Long cooling channels are drilled into stainless steel blocks and plates of a vacuum machine, and their open mouths must be closed for good. Each mouth is a 32 mm bore in a flat face and carries water at 22 °C and 5 bar; one of them opens into high vacuum, where no leak can be tolerated. The tightest face is 64 mm high with the bore at mid-height, and the nearest side bore starts about 95 mm behind the mouth. The machine has five such mouths, and 20 machines are built a year, so 100 closures are needed.

Water can creep under the closure's 50 mm flange right to the weld at its rim, and vacuum outside adds 1 bar. Even so it pushes with only 0.6 × π/4 × 50² = 1180 N, so tightness decides the design. A thread or rubber ring could weep into the vacuum; a weld can't work loose. That asks for a stainless steel that welds to the blocks and resists water: 316L.

The part is turned from bar in one clamping. A spigot of 31.8 mm slips into the 32 mm bore with 0.2 mm of play and centres the plug while it is welded. It is 15 mm long, so it stays far short of the first side bore.

A flange 50 mm across and 6 mm thick stops it at the face and covers 9 mm of metal round the bore. Its rim gives the weld a plain round path on the outside, where it can be seen and leak-tested. On the 64 mm face, 7 mm remain above and below for the bead.

The part in FreeCAD (millimetres):

```python
"""Channel plug."""

import FreeCAD as App
import Part
from FreeCAD import Vector

plug = Part.makeCylinder(31.8 / 2, 15, Vector(0, 0, -15))
head = Part.makeCylinder(50 / 2, 6)

result = plug.fuse(head).removeSplitter()
Part.show(result)
```
